In front of a press brake, two arms carry the plate while it is bent. Design the upright that joins an arm to its slide plate. The slide plate has four M12 threads for it: two rows 234 apart in height, with 70 between the threads of a row. From the lower row, the underside of the arm's seat is at 403 in its lowest setting, and the fitter must be able to raise it by up to 100. A brace 12 thick meets the upright's front on its centre line, from 20 below the lower row to 163 above it in that setting. The arm may carry 1,000 N at 765 mm in front of the slide plate. Forty a year.

The load's moment is 1,000 N × 0.765 m = 765 Nm. Over the 234 mm between the rows, that is a force of 3.3 kN for each pair of screws.

A flat S235 plate, 104 wide, 520 high and 15 thick, takes this together with the brace. Four upright slots, 13.5 wide and 100 between their end centres, give the height setting. The weak place is the plate between the brace's end and a row of screws, up to 80 mm away when the arm is raised. There, with both slots taken off, it sees 3,270 × 80 / (77 × 15² / 6) = 91 N/mm².

The slots lie 35 mm either side of the centre line, which leaves room for the screw heads beside the brace. Laser cutting makes outline and slots at once, and the plate takes the weld of seat and brace.

The model, in OpenSCAD:

```openscad
// Support upright, in its lowest setting. Heights (z) are from the floor, where the slide plate's lower row of threads is at 505; the face on the slide plate is y = 0, and the front looks toward -y.

$fn = 96;

eps = 0.01;

M12_CLEARANCE = 13.5;
SUPPORT_T = 15;
UPRIGHT_WIDTH = 104;
UPRIGHT_BOTTOM = 388;
UPRIGHT_SCREWS = [for (x = [-35, 35], z = [505, 739]) [x, z]];
UPRIGHT_SLOT = 100;
ARM_Z = 918;
ARM_SEAT_T = 10;

// An upright slot, from its top centre down.
module slot(length, width) {
    hull()
        for (y = [-length, 0])
            translate([0, y])
                circle(d = width);
}

module support_upright() {
    difference() {
        translate([-UPRIGHT_WIDTH / 2, -SUPPORT_T, UPRIGHT_BOTTOM])
            cube([UPRIGHT_WIDTH, SUPPORT_T, ARM_Z - ARM_SEAT_T - UPRIGHT_BOTTOM]);

        rotate([90, 0, 0])
            translate([0, 0, -eps])
                linear_extrude(SUPPORT_T + 2 * eps)
                    for (p = UPRIGHT_SCREWS)
                        translate(p)
                            slot(UPRIGHT_SLOT, M12_CLEARANCE);
    }
}

support_upright();
```
